Two of the small motors in a robot arm drive their axes by toothed belt, and both take this same motor pulley.

Measure from the motor's face. The shaft is 14 in diameter and 30 long. Its key is 5 wide, rises 2 over the shaft and lies from 15 to 29. The belt is HTD with 5 mm pitch, 9 wide, and runs from 20.5 to 29.5. One driven pulley has 36 teeth for a ratio of 1.5; the other has 24 for 1:1. Each driven pulley guides the belt on the side nearer the motor only, so yours must guide it on the other side. A cover begins at 34.

The stronger motor gives 3.8 N m at its peak, at up to 3,000 rpm, reversing all the time. The belt space is dry and covered. We need 600 a year.

Both ratios ask for 24 teeth, which gives a pitch diameter of 38.2. At 3.8 N m the belt pulls with 3.8 / 0.0191 = 199 N, little enough for 6061-T6, which also keeps the reversing mass low. The pulley is turned from bar, its grooves milled and its keyway broached.

The toothed face is 11 wide for the 9 mm belt. One flange, 1.5 thick and 42 across, stands on the outer side. With the driven pulley's flange on the inner side, the belt is held both ways and can still be slipped on. The pulley lies from 19.5 to 32, so it overhangs the shaft by 2 and clears the cover by 2.

The key carries the torque. Its ends are round, as DIN 6885 A has them, so it bears on the pulley only along its straight flank, from 19.5 to 26.5: 543 N on 7 x 2 mm, about 39 MPa, which 6061-T6 bears easily. An M4 set screw bears on the key and only holds the pulley in place. At 6 mm long it ends 15 from the axis, below the groove's root at 16.3, so it can't touch the belt.

The part in build123d (millimetres):

```python
"""Pulley 14. z = 0 is the flange's outer face, 32 from the motor's face, and z runs toward the motor."""

import math
from typing import NamedTuple
from build123d import *

LEAD_IN = 0.5
PITCH = {3: 0.5, 4: 0.7, 5: 0.8, 6: 1, 8: 1.25, 10: 1.5, 12: 1.75, 16: 2, 20: 1.5, 32: 1.5}
TAP_DRILL = {3: 2.5, 4: 3.3, 5: 4.2, 6: 5, 8: 6.8, 10: 8.5, 12: 10.2, 16: 14, 20: 18.5, 32: 30.5}
DRILL_POINT = math.tan(math.radians(31)) / 2  # of a 118 degree drill, in diameters
KEYS = {8: (3, 1.2), 10: (3, 1.2), 14: (5, 2), 19: (6, 2.5), 22: (6, 2.5), 35: (3, 1.2), 38: (3, 1.2)}  # DIN 6885 A by shaft: width, rise over the shaft; the 35 and 38 shafts are thin and hollow, and take a small one
BELT_PITCH = 5
PITCH_LINE = 0.57
PULLEY_TEETH = 24
PULLEY_W = 11
PULLEY_FLANGE = 1.5
GROOVE_DEPTH, GROOVE_ROOT, GROOVE_FLARE, GROOVE_TIP = 2.2, 1.6, 6, 0.5  # HTD 5M: radii at root and tip, and the flanks' angle


class Motor(NamedTuple):
    """An AC servo motor with brake and encoder: its face, its shaft, and the lengths of its three housings."""
    frame: int
    flange: int
    pilot: int
    circle: int
    screw: int
    shaft: int
    shaft_l: int
    stator_l: int
    brake_l: int
    encoder_l: int


MOTOR_5 = Motor(60, 6, 50, 70, 4, 14, 30, 43, 30, 24)
WAYS = {"+X": (1, 0, 0), "-X": (-1, 0, 0), "+Y": (0, 1, 0), "-Y": (0, -1, 0), "+Z": (0, 0, 1), "-Z": (0, 0, -1)}
CENTRE = [(0, 0)]
LOW = (Align.CENTER, Align.CENTER, Align.MIN)


def face(way, x=0, y=0, z=0):
    """The plane through a point that looks along an axis."""
    return Plane((x, y, z), x_dir=(0, 1, 0) if way[1] == "X" else (1, 0, 0), z_dir=WAYS[way])


def polar(r, angle):
    return r * math.cos(math.radians(angle)), r * math.sin(math.radians(angle))


def outline(points):
    """A face from corners (u, v) or (u, v, radius)."""
    shape = Face(Wire.make_polygon([(p[0], p[1], 0) for p in points]))
    for u, v, radius in (p for p in points if len(p) > 2 and p[2]):
        shape = shape.fillet_2d(radius, [min(shape.vertices(), key=lambda c: math.hypot(c.X - u, c.Y - v))])
    return shape if shape.normal_at().Z > 0 else -shape


def oblong(w, h, r=0, u=0, v=0):
    return outline([(u + a * w / 2, v + b * h / 2, r) for a, b in ((-1, -1), (1, -1), (1, 1), (-1, 1))])


def turned(profile, plane=Plane.XY):
    """A profile of (radius, height) revolved about the plane's normal."""
    return plane.location * Solid.revolve(Plane.XZ * outline(profile), 360, Axis.Z)


def prism(shape, start, end, plane=Plane.XY):
    return plane.location * Solid.extrude(Pos(0, 0, start) * shape, (0, 0, end - start))


class Holes(NamedTuple):
    """Holes at spots of a plane. kind: drill, flat (flat-bottomed), ream or tap. They are open to `above` over the plane."""
    plane: Plane
    spots: list
    d: float
    depth: float
    kind: str = "drill"
    through: bool = False
    above: float = 0

    @property
    def drill(self):
        """Size and full depth of the drill that goes first."""
        if self.kind == "tap":
            return TAP_DRILL[self.d], self.depth + (0.5 if self.through else 2 * PITCH[self.d])
        if self.kind == "ream":
            return (round(self.d) - 0.25, self.depth + 0.5) if self.d > 13 else (round(self.d - 0.2, 1), self.depth + (0.5 if self.through else 1))
        return self.d, self.depth + 0.5 * self.through

    def solids(self):
        first, deep = self.drill
        bottom = [(self.d / 2, -deep), (0, -deep)]
        if not self.through and self.kind != "flat":
            bottom = [(self.d / 2, -self.depth), (first / 2, -self.depth)] * (first < self.d) + [(first / 2, -deep), (0, -deep - first * DRILL_POINT)]
        hole = turned([(0, self.above), (self.d / 2, self.above), *bottom])
        return [self.plane.location * Pos(*spot) * hole for spot in self.spots]


class Pocket(NamedTuple):
    """Milled down from a plane: round (size is its diameter) or oblong (length, width, corner radius). A fit has a lead-in."""
    plane: Plane
    size: object
    depth: float
    fit: bool = False

    def solids(self):
        if isinstance(self.size, tuple):
            return [prism(oblong(*self.size), -self.depth, 0, self.plane)]
        r = self.size / 2
        mouth = [(r + LEAD_IN, 0), (r, -LEAD_IN)] if self.fit else [(r, 0)]
        return [turned([(0, 0), *mouth, (r, -self.depth), (0, -self.depth)], self.plane)]


def key_top(shaft):
    return shaft / 2 + KEYS[shaft][1]


def keyway_top(shaft):
    return key_top(shaft) + 0.3


def keyway(shaft, start, end):
    """In a hub on z, toward +x."""
    return prism(oblong(keyway_top(shaft), KEYS[shaft][0], 0, keyway_top(shaft) / 2), start, end)


def machine(*features):
    for feature in features:
        add(feature.solids(), mode=Mode.SUBTRACT)


def pulley_radius(teeth):
    return teeth * BELT_PITCH / (2 * math.pi) - PITCH_LINE


PULLEY_H, PULLEY_RIM = PULLEY_FLANGE + PULLEY_W, 2.5
SET_SCREW_Z = PULLEY_FLANGE + PULLEY_W / 2


def pulley_thread(teeth, bore):
    return Holes(face("+X", pulley_radius(teeth), 0, SET_SCREW_Z), CENTRE, 4, pulley_radius(teeth) - bore / 2 + 0.5, "tap", True)


def groove_side(teeth):
    """One side of the HTD groove that lies on +x, from its root: where the flank starts and ends, and the middle and the end of the tip's radius."""
    r, along, across = pulley_radius(teeth), Vector(*polar(1, GROOVE_FLARE)), Vector(*polar(1, 90 + GROOVE_FLARE))
    foot = Vector(r - GROOVE_DEPTH + GROOVE_ROOT, 0) + across * GROOVE_ROOT
    beside = foot + across * GROOVE_TIP
    centre = beside + along * (math.sqrt((r - GROOVE_TIP) ** 2 - beside.dot(across) ** 2) - beside.dot(along))
    return foot, *(centre + way.normalized() * GROOVE_TIP for way in (-across, centre.normalized() - across, centre))


def pulley_outline(teeth):
    r, upper = pulley_radius(teeth), groove_side(teeth)
    lower, step = [Vector(point.X, -point.Y) for point in upper], 360 / teeth
    pitch = [Edge.make_three_point_arc(*lower[:0:-1]), Edge.make_line(lower[1], lower[0]), Edge.make_three_point_arc(lower[0], (r - GROOVE_DEPTH, 0), upper[0]), Edge.make_line(*upper[:2]), Edge.make_three_point_arc(*upper[1:]),
             Edge.make_three_point_arc(upper[3], polar(r, step / 2), lower[3].rotate(Axis.Z, step))]
    return Face(Wire([edge.rotate(Axis.Z, k * step) for k in range(teeth) for edge in pitch]))


teeth = PULLEY_TEETH
bore = MOTOR_5.shaft

with BuildPart() as part:
    Cylinder(pulley_radius(teeth) + PULLEY_RIM, PULLEY_FLANGE, align=LOW)
    extrude(pulley_outline(teeth), PULLEY_H, dir=(0, 0, 1))
    machine(Pocket(Plane.XY.offset(PULLEY_H), bore, PULLEY_H, True), pulley_thread(teeth, bore))
    add(keyway(bore, 0, PULLEY_H), mode=Mode.SUBTRACT)

result = part.part
```
